Two of these run lengthwise in the welded steel deck frame of a picking robot, so 40 a year. Each lies on a hull flange 40 mm wide and carries the deck plate; flange and plate are 40 mm apart, face to face.

Take y from the machine's datum, rearward. The frame's end members have their inner faces at y −640 and 820, and this member is welded between them. Steel sleeves, 12 mm across and as long as the gap, pass upright through it at y −590, −120, 480 and 790; M6 bolts through them clamp the deck to the hull. Picking columns load one of the two at y −420, 118 and 656, with up to 1.2 kN down or 0.4 kN up; make both alike. The frame is painted after welding and works in the rain.

The gap fixes the height at 40 mm and the flange suggests the same width, so a stock square tube fits: 40 × 40 × 1.5 in S235, sawn square to 1,460 mm. Its ends need no other shaping for the welds.

Downward loads go straight into the flange. Upward, the tube spans between bolts. The worst place is y 118 in the 600 mm bay: 400 N × 238 × 362 / 600 = 57 N m, or 21 MPa on a section modulus of 2,750 mm³.

Thin walls would buckle under the bolts' clamping, which is why the sleeves must carry it. Their holes are 12.2 mm, drilled through top and bottom, so that the sleeves slip in and can be welded. A 4 mm vent in the underside lets hot air out during welding. The flange later covers it but does not seal it, and rain that crept in would rust the tube, which is bare inside. So the vent is filled with polyurethane sealant after painting, before the deck is bolted to the hull, and wiped flush so that the tube still lies flat on the flange. The program draws the hole as it is drilled.

CAD program (build123d, mm):

```python
"""Inner tube, along z about its middle, which lies at y 90 of the machine; its +z points rearward and its +y up."""

from build123d import *

DECK_BOLTS = [(side * 322, y) for side in (-1, 1) for y in (-590, -120, 480, 790)]
DECK_FRONT = -680
DECK_REAR = 860
TUBE, TUBE_WALL, TUBE_R = 40, 1.5, 3
SIDE_TUBE = DECK_REAR - DECK_FRONT
INNER_TUBE = SIDE_TUBE - 2 * TUBE
SLEEVE_HOLE = 12.2
DOWN = (Align.CENTER, Align.CENTER, Align.MAX)
SIDES = (-1, 1)
Y = Vector(0, 1, 0)
Z = Vector(0, 0, 1)


def at(point, axis=Z, across=None):
    """A place whose own z points along axis, and whose own x points across."""
    return Location(Plane(origin=point, x_dir=across, z_dir=axis))


def drill(places, d, depth):
    if places:
        with Locations(*places):
            Cylinder(d / 2, depth, align=DOWN, mode=Mode.SUBTRACT)


def box_tube(size, wall, radius, length):
    """Square steel tube along z."""
    with BuildPart() as tube:
        with BuildSketch():
            RectangleRounded(size, size, radius)
            RectangleRounded(size - 2 * wall, size - 2 * wall, radius - wall, mode=Mode.SUBTRACT)
        extrude(amount=length)
    return tube.part


DECK_MID = (DECK_FRONT + DECK_REAR) / 2
length = INNER_TUBE
mitred = False
bolts = [(0, y - DECK_MID) for x, y in DECK_BOLTS if x > 0]

with BuildPart() as tube:
    with Locations((0, 0, -length / 2)):
        add(box_tube(TUBE, TUBE_WALL, TUBE_R, length))
    for end in SIDES if mitred else ():
        split(bisect_by=Plane((TUBE / 2, 0, end * length / 2), z_dir=(-1, 0, end)), keep=Keep.BOTTOM)
    drill([at((x, TUBE / 2, z), Y) for x, z in bolts], SLEEVE_HOLE, TUBE)
    drill([at((0, -TUBE / 2, length / 4), -Y)], 4, TUBE_WALL)  # vent, filled flush with sealant after painting

result = tube.part
```
